This coil carries a breaker's full 10 A and trips it on a short circuit: its armature has to stay put at 50 A, or 375 ampere-turns, and to have tripped at 100 A. It goes over a plastic tube of 6.1 mm diameter, between a flange and a steel yoke leg 11.05 mm behind it, with an insulating screen 4.35 mm from the axis on one side and the yoke's base 4.6 mm away on the other. With the flange's rear face and the axis as datum, its ends are welded to two level copper faces: the fixed contact's, 6.5 mm below the axis, which ends 2.15 mm behind the flange and spans 5.55 mm toward the yoke's base and 1.95 mm toward the screen, and the terminal's, 7.7 mm below, from 6.2 to 11.15 mm behind, spanning 4.2 and 0.2 mm; 100,000 are made a year.

At 50 A, 375 ampere-turns take 7.5 turns. The half turn also brings the two ends out on opposite sides of the axis, so each drops straight down and then bends across its weld face. Another whole turn wouldn't fit: 8.5 x 1.26 + 1.2 = 11.9 mm, against 11.05 mm of room.

The coil is bent from 1.2 mm enamelled copper wire, stiff enough to keep its shape without a second flange. The turns lie 1.26 mm apart, and the enamel insulates them. The bore is 6.2 mm, so the tube slides in, and the outside is 8.6 mm, which just clears the screen.

The turns have 0.0175 Ω mm²/m x 0.174 m / 1.13 mm² = 2.7 mΩ and lose 0.27 W at 10 A.

The leads bend at a 2 mm centre-line radius. They stop 0.25 and 0.3 mm inside the far edges of their faces, which leaves 3.4 and 4.1 mm of straight wire to weld.

The model, in CadQuery:

```python
"""Short-circuit coil.

Z runs back along the axis from the middle of the front lead, 0.775 mm behind the flange's rear face. X points to the yoke's base, and Y up.
"""

import cadquery as cq

STRIP_T = 1
TONGUE_Z = 11.9
TONGUE = [(42.3, -TONGUE_Z), (33.75, -TONGUE_Z), (33.75, -4.7), (40, -4.7)]
RUNNER = [(31, -3.4), (23.7, -3.4), (23.7, -8.3), (26, -10.6), (26, -19.6)]
RUNNER_T = 0.8
SOLENOID_AT = (27, 3.5)
COIL_WIRE = 1.2
COIL_R = 3.7
COIL_PITCH = 1.26
COIL_TURNS = 7.5
COIL_BEND = 2


def coil_leads():
    """How far the middle of each lead drops from the axis, and how far across from the drop it ends, bend included."""
    return [(SOLENOID_AT[1] - z - COIL_WIRE / 2, run) for z, run in ((RUNNER[0][1] + RUNNER_T / 2, 5.4), (TONGUE[-1][1] + STRIP_T / 2, 7.6))]


(drop1, run1), (drop2, run2) = coil_leads()
length = COIL_TURNS * COIL_PITCH

lead1 = (
    cq.Workplane("XY")
    .moveTo(COIL_R - run1, -drop1)
    .lineTo(COIL_R - COIL_BEND, -drop1)
    .tangentArcPoint((COIL_R, COIL_BEND - drop1), relative=False)
    .lineTo(COIL_R, 0)
    .wire()
    .val()
)
helix = cq.Wire.makeHelix(COIL_PITCH, length, COIL_R)
lead2 = (
    cq.Workplane("XY", origin=(0, 0, length))
    .moveTo(-COIL_R, 0)
    .lineTo(-COIL_R, COIL_BEND - drop2)
    .tangentArcPoint((COIL_BEND - COIL_R, -drop2), relative=False)
    .lineTo(run2 - COIL_R, -drop2)
    .wire()
    .val()
)
path = cq.Wire.assembleEdges(lead1.Edges() + helix.Edges() + lead2.Edges())

coil = (
    cq.Workplane("YZ", origin=(COIL_R - run1, -drop1, 0))
    .circle(COIL_WIRE / 2)
    .sweep(path, isFrenet=True, transition="transformed")
)

result = coil
```
